The front bearing of a servo motor must be held in its bracket without play, against 74 N of thrust. There is no room for screw heads behind it, so the screws come from the front and the part must take their threads.

Datum: motor axis and the bearing's rear face. The outer ring is 35 mm outside, with its land starting at 29.2 mm. It stands 0.2 mm proud of the bracket's hub, which is 45 mm across. Three M2 screws arrive at radius 20 (90, 210 and 330°) and end 2 mm behind the datum. The hub has three holes, 3.1 mm across and 2 mm deep, at radius 19.8 (30, 150 and 270°).

A 28.3 mm rim of the rotor turns inside the part, so it must sit centred. The potted winding begins 2.5 mm behind the datum. Dry grease-sealed interior; 100,000 a year.

A flat ring does it, stamped from 2 mm DC01 and zinc plated. The thickness gives each M2 thread five turns, lets the screws end flush, and stays 0.5 mm clear of the winding.

The hole is 29 mm, so the plate covers the outer ring's whole land and still clears the turning rim by 0.35 mm all round. The outside is 46 mm, which leaves 2 mm of metal beyond the threads.

Screws in clearance holes would not keep that 0.35 mm gap even. I half-shear three pegs out of the plate in the same die, 3 mm across and 1 mm high, and they drop into the hub's holes with 0.05 mm of play a side. They also hold the threads in line while the screws find them. Because the bearing stands proud of the hub, the plate clamps the ring and not the casting. The threads are drilled and tapped in a jig after stamping.

The model, in build123d:

```python
"""Bearing retainer. Three half-sheared pegs locate it in the bracket; drawn up by three screws, it clamps the front bearing's outer ring"""

import math
from build123d import *

RETAINER_OD, RETAINER_ID, RETAINER_T = 46, 29, 2
RETAINER_PEG_AT = 19.8
RETAINER_PEG_D = 3
RETAINER_PEG_H = 1
RETAINER_SCREW_AT = 20
RETAINER_SCREW_ANGLES = (90, 210, 330)


def polar(radius, angle):
    return radius * math.cos(math.radians(angle)), radius * math.sin(math.radians(angle))


RETAINER_SCREWS = [polar(RETAINER_SCREW_AT, a) for a in RETAINER_SCREW_ANGLES]
RETAINER_PEGS = [polar(RETAINER_PEG_AT, a + 60) for a in RETAINER_SCREW_ANGLES]
ON_BASE = (Align.CENTER, Align.CENTER, Align.MIN)


def mouths(points, z, toward):
    """Places for holes in a face at z that looks toward +z or -z."""
    return [Location((x, y, z), (0 if toward > 0 else 180, 0, 0)) for x, y in points]


with BuildPart() as retainer:
    Cylinder(RETAINER_OD / 2, RETAINER_T, align=ON_BASE)
    Hole(RETAINER_ID / 2)
    with Locations(*RETAINER_SCREWS):
        Hole(2 / 2)
    with Locations(*mouths(RETAINER_PEGS, 0, -1)):
        Cylinder(RETAINER_PEG_D / 2, RETAINER_PEG_H, align=ON_BASE)
    with Locations(*mouths(RETAINER_PEGS, RETAINER_T, 1)):
        Hole(RETAINER_PEG_D / 2, RETAINER_PEG_H)

result = retainer.part
```
